A robot's load platform sits on a slewing ring. Between the two goes this part. It must stay on the ring when the platform is taken off, and carry the steel target of the home switch.

Datum: the ring's axis and the top of its inner race; angles from straight ahead.
- The inner race has M8 threads on a 280 circle: eight at 0, 45, 90 degrees and so on for the platform's screws, which pass through this part, and four at 22.5, 112.5, 202.5 and 292.5 for its own.
- Two 8 mm dowels on the same circle, at 67.5 and 247.5 degrees, stand 8 proud. Their distance scatters by up to 0.36.
- The ring's outer race, 370 across, stands still, 5 lower, and should be covered.
- The part rises through a 396 opening.
- The target is the head of an M6 screw at radius 70, -60 degrees, put in from below; it hangs 6 under the part.
- The platform lies flat on top with 600 kg.

Build rate: 300 a year. Keep it light.

A flat disc answers all of this. At 380 across it covers the stationary race and clears the opening by 8 all round. At 10 thick it swallows the dowels, which stand 8 proud, and still gives the platform a flat seat.

Aluminium 6061 weighs 2.8 kg here, where steel would weigh over 8. The disc is laser-cut from plate, then drilled in a jig.

Its own four M8 screws are countersunk, so the platform can lie over them; they also centre the disc. Eight 9 mm holes let the platform's screws through to the ring, so the platform comes off alone. The dowel holes are 8.4, because two of them take up 0.4 of scatter; the dowels only lead the disc on. An M6 hole takes the switch's target, and the middle is open at 100.

The part in OpenSCAD (millimetres):

```openscad
// Deck adapter.

$fn = 256;
eps = 0.01;

DECK_PCD = 280;
DECK_SCREWS = 8;
ADAPTER_D = 380;
ADAPTER_BORE = 100;
ADAPTER_T = 10;
HOME_R = 70;
HOME_ANGLE = -60;
TARGET_D = 6;
CLEAR_8 = 9;
SUNK_HEAD = 2.24;
SINK = 0.2;
ADAPTER_DOWEL_HOLE = 8.4;  // ISO 273 fine: these dowels only lead the adapter onto its countersunk screws

function polar(radius, angle) = [radius * cos(angle), radius * sin(angle)];

function circle_of(pcd, count, start = 0) =
    [for (k = [0 : count - 1]) polar(pcd / 2, start + 360 * k / count)];

DECK_HOLES = circle_of(DECK_PCD, DECK_SCREWS);
ADAPTER_HOLES = circle_of(DECK_PCD, 4, 22.5);
ADAPTER_DOWELS = circle_of(DECK_PCD, 2, 67.5);
HOME_AT = polar(HOME_R, HOME_ANGLE);

module bores(points, d, top, depth) {
    for (p = points)
        translate([p[0], p[1], top - depth - eps])
            cylinder(h = depth + 2 * eps, d = d);
}

// Holes for ISO 10642 screws.
module sunk_holes(points, d, clear, top, depth, sink = SINK) {
    r = clear / 2;
    head_r = SUNK_HEAD * d / 2 + sink;
    for (p = points)
        translate([p[0], p[1], top])
            rotate_extrude()
                polygon([
                    [0, -depth - eps],
                    [r, -depth - eps],
                    [r, r - head_r],
                    [head_r + eps, eps],
                    [0, eps]
                ]);
}

module adapter() {
    difference() {
        cylinder(h = ADAPTER_T, d = ADAPTER_D);
        bores([[0, 0]], ADAPTER_BORE, ADAPTER_T, ADAPTER_T);
        bores(DECK_HOLES, CLEAR_8, ADAPTER_T, ADAPTER_T);
        bores(ADAPTER_DOWELS, ADAPTER_DOWEL_HOLE, ADAPTER_T, ADAPTER_T);
        bores([HOME_AT], TARGET_D, ADAPTER_T, ADAPTER_T);
        sunk_holes(ADAPTER_HOLES, 8, CLEAR_8, ADAPTER_T, ADAPTER_T);
    }
}

adapter();
```
